- Inner skin of a chest incubator's hollow lid, facing a damp chamber at up to 60 °C. It must come off from below to reach the lid's inside.
- Datum: the underside of the lid's steel frame, at the centre of its opening; x right, y forward, z up, in mm.
- Frame opening: 772 × 574.
- Screw points for 4.2 mm screws: x ±120 and ±360 at y ±298; x ±397 at y ±120.
- It carries a glass pane, 440 × 250 × 3 (0.8 kg), centred on (0, −99) under the lid's window.
- Above, a handle recess hangs into the lid. Its section is a circle of 130 radius about y 359, z 148.
- Other parts leave 100 of height.
- 300 a year.

A wide, thin skin at this volume suits vacuum forming, which needs one simple tool. I use 3.5 mm ABS sheet and rout the openings afterwards.

A flat sheet this wide would sag under warm air and the glass, so the middle is raised by 70 mm into a shallow box. Its walls stiffen the sheet. They lean 15 degrees at sides and rear, which releases easily from the tool.

The front wall leans 40 degrees. At 15 degrees it would run into the handle recess; at 40 it keeps about 25 mm clear.

The pane is glued on top, over an opening of 410 × 220 mm, so it has a 15 mm ledge all round and its weight rests on the ABS.

A flange of 814 × 616 mm laps about 21 mm under the frame. Its twelve holes are 6 mm, so the plastic can move a little round the 4.2 mm screws as it warms.

The part in build123d (millimetres):

```python
"""Lid liner. The brief's datum lies at (0, 419.4, 18) here; the axes point the same way."""

from functools import cache
from math import cos, radians, tan
from build123d import *

CUT = Mode.SUBTRACT
BACK = (0, -1, 0)
RIGHT = (1, 0, 0)


def grid(us, vs, centre=(0, 0)):
    return [(centre[0] + u, centre[1] + v) for v in vs for u in us]


def corners(u, v, centre=(0, 0)):
    return grid((-u, u), (-v, v), centre)


def row(count, pitch):
    return [(k - (count - 1) / 2) * pitch for k in range(count)]


CAB_D = 760
SLOPE = 10
REAR_Y = -CAB_D / 2
LINER_BACK = -274
LINER_FRONT = 340
LID_Z = 18
DOME_T = 3.5
DOME_TOP = 88
PANE = (440, 250)
PANE_Y = 320
DOME_FLANGE = (814, 616)
DOME_HOLE = 6
WELL_Y = [(y - REAR_Y) / cos(radians(SLOPE)) for y in (LINER_BACK, LINER_FRONT)]
DOME_Y = sum(WELL_Y) / 2
DOME_SCREWS = grid(row(4, 240), (-298, 298), (0, DOME_Y)) + corners(397, 120, (0, DOME_Y))


def holes(plane, d, points, reach=10):
    with Locations(plane), Locations(*points):
        Cylinder(d / 2, 2 * reach, mode=CUT)


def windows(plane, size, points, r=2, reach=10):
    with BuildSketch(plane) as s, Locations(*points):
        RectangleRounded(*size, r)
    extrude(s.sketch, reach, both=True, mode=CUT)


def block(xs, ys, zs, mode=Mode.ADD):
    with Locations((sum(xs) / 2, sum(ys) / 2, sum(zs) / 2)):
        Box(*(abs(b - a) for a, b in (xs, ys, zs)), mode=mode)


def frustum(half, back, front, z, drafts, r, inset):
    height = 300
    (x, dx), (b, db), (f, df) = [(inset / cos(radians(a)) - z * tan(radians(a)), height * tan(radians(a))) for a in drafts]
    w, d = 2 * (half - x), front - f - back - b
    with BuildPart() as p:
        add(Solid.make_wedge(w, height, d, dx, df, w - dx, d - db, Plane((-w / 2, front - f, 0), RIGHT, BACK)))
        fillet([e for e in p.edges() if 1 < e.center().Z < height - 1], r - inset)
    return p.part


PANE_OPENING = [a - 30 for a in PANE]
PANE_R = 15
DOME_Z = LID_Z - DOME_T  # the lid's inner skin


@cache
def dome_body(inset):
    with BuildPart() as p:
        add(frustum(380, 139, 702, DOME_Z, (15, 15, 40), 50, inset))
        split(bisect_by=Plane.XY.offset(DOME_TOP - inset), keep=Keep.BOTTOM)
        fillet(p.edges().group_by(Axis.Z)[-1], 20 - inset)
        block((-480, 480), (45, 790), (-10, DOME_Z + DOME_T - inset))
        fillet(p.edges(Select.NEW), 8 + inset)
    return p.part


with BuildPart() as p:
    add(dome_body(0))
    add(dome_body(DOME_T), mode=CUT)
    with Locations((0, DOME_Y)):
        Box(*DOME_FLANGE, 3 * DOME_TOP, mode=Mode.INTERSECT)
    holes(Plane.XY.offset(DOME_Z), DOME_HOLE, DOME_SCREWS)
    windows(Plane.XY.offset(DOME_TOP), PANE_OPENING, [(0, PANE_Y)], PANE_R)

result = p.part
```
